Liquid has to pass from a drone's level spray boom into a strainer and tip below it. Four of these bodies per aircraft, 400 a year.

Datum: the boom's axis, over its feed hole; sizes in mm.

- Boom: 14 tube with a 3 hole underneath, its edge chamfered to 3.8. On top, 9.3 along the boom, a flat dimple 2.5 wide and 0.25 deep fixes the body's place. The body slides on from the boom's end.
- O-rings 14 × 1.5 are in stock.
- Strainer: flange 15 × 1.5, basket 11 × 34.5, put in from below.
- Quarter-turn cap: bore 18.8, with grooves 22.9 across and 6.4 wide for two lugs up to 6 wide and 4 high. It hangs on the lugs' upper faces, 36 below the datum. Its gasket seals on the body's end, 46 below.
- 5 bar; up to 120 N on the cap. Cleaning liquids.

Acetal resists water and detergents, slides well on the tube and cuts cleanly, so 400 a year are milled and turned from bar rather than moulded. Strong acids and chlorine bleach attack it, so the drone's instructions must bar both.

The head is 26 mm long with a 14.15 mm bore. Two O-ring grooves lie 4.2 mm either side of the feed hole and squeeze the rings by a fifth. An M3 set screw, 9.3 mm along, drops into the boom's dimple, which puts the body over its hole and stops it turning.

Below, a stem of 18 mm holds the strainer in an 11.5 mm bore, with a wider seat for its flange. A 4 mm passage joins the bore to the boom. Thin walls, such as the 1.3 mm between the strainer's bore and the O-ring grooves, are the price of a short body.

Two lugs, 22.5 mm across, carry the cap. Each is 6 × 4 mm at its root: 120 N over both is 2.5 MPa in shear and, as the cap bears 1.3 mm out from the stem, 5 MPa in bending. Their sides run into the stem in 1.5 mm radii, which make them 6.27 mm wide at the cap's bore: over the 6 mm allowed, with only 0.06 mm a side left in the cap's grooves. The lugs must be narrowed to 5.6 mm. With the same radii they are then 5.9 mm wide at the bore, which leaves 0.25 mm a side, and bending stays under 6 MPa.

The model, in CadQuery:

```python
"""Nozzle body. Slides on the boom, which runs along x; two O-rings seal its feed hole and a set screw holds it. Two lugs on its stem take the cap."""

import math
import cadquery as cq

LEAD_IN = 0.4
BOOM_D = 14
NOZZLE_FEED_D = 3
HOLDER_PLAY = 0.15
SEAL_GROOVE_W = 2
SEAL_GROOVE_H = 1.2
BOND_PLAY = 0.25
NOZZLE_HEAD_D, NOZZLE_HEAD_L, NOZZLE_SHOULDER, NOZZLE_SEAL_X, NOZZLE_SET_X = 26, 26, 14, 4.2, 9.3
NOZZLE_STEM_D, NOZZLE_L = 18, 46
BAYONET_D, BAYONET_W, BAYONET_H, BAYONET_DROP, BAYONET_ROOT_R = 22.5, 6, 4, 36, 1.5
TIP_FLANGE_D = 15
STRAINER_D, STRAINER_L, STRAINER_FLANGE_T = 11, 34.5, 1.5  # its check-valve strainer

BAYONET_Z = -BAYONET_DROP - BAYONET_H
STRAINER_ROOM = STRAINER_FLANGE_T + STRAINER_L + 0.5


def nozzle_head():
    r = NOZZLE_HEAD_D / 2
    return (
        cq.Workplane("YZ", origin=(-NOZZLE_HEAD_L / 2, 0, 0))
        .moveTo(-r, -NOZZLE_SHOULDER)
        .lineTo(r, -NOZZLE_SHOULDER)
        .lineTo(r, 0)
        .threePointArc((0, r), (-r, 0))
        .close()
        .extrude(NOZZLE_HEAD_L)
        .faces(">X")
        .workplane(origin=(0, 0, 0))
        .hole(BOOM_D + HOLDER_PLAY)
        .faces("<X or >X")
        .edges(cq.selectors.RadiusNthSelector(0))
        .chamfer(LEAD_IN)
    )


def bayonet_lugs():
    plane = cq.Workplane("XY", origin=(0, 0, BAYONET_Z))
    return (
        plane.circle(BAYONET_D / 2)
        .extrude(BAYONET_H)
        .intersect(plane.rect(BAYONET_D + 2, BAYONET_W).extrude(BAYONET_H))
        .union(plane.circle(NOZZLE_STEM_D / 2).extrude(BAYONET_H))
        .edges("|Z")
        .filter(lambda e: abs(math.hypot(e.Center().x, e.Center().y) - NOZZLE_STEM_D / 2) < 0.01 and abs(e.Center().y) > 1)
        .fillet(BAYONET_ROOT_R)
    )


stem = (
    cq.Workplane("XY", origin=(0, 0, -NOZZLE_L))
    .circle(NOZZLE_STEM_D / 2)
    .extrude(NOZZLE_L - NOZZLE_SHOULDER)
    .faces("<Z")
    .edges()
    .chamfer(LEAD_IN)
)

body = nozzle_head().union(stem).union(bayonet_lugs())

for side in (-1, 1):
    groove = (
        cq.Workplane("YZ", origin=(side * NOZZLE_SEAL_X - SEAL_GROOVE_W / 2, 0, 0))
        .circle(BOOM_D / 2 + SEAL_GROOVE_H)
        .extrude(SEAL_GROOVE_W)
    )
    body = body.cut(groove)

for d, depth in ((TIP_FLANGE_D + BOND_PLAY, STRAINER_FLANGE_T), (STRAINER_D + 0.5, STRAINER_ROOM), (NOZZLE_FEED_D + 1, NOZZLE_L)):
    body = body.cut(cq.Workplane("XY", origin=(0, 0, -NOZZLE_L)).circle(d / 2).extrude(depth))

body = body.cut(cq.Workplane("XY", origin=(NOZZLE_SET_X, 0, 0)).circle(3 / 2).extrude(NOZZLE_HEAD_D))

result = body
```
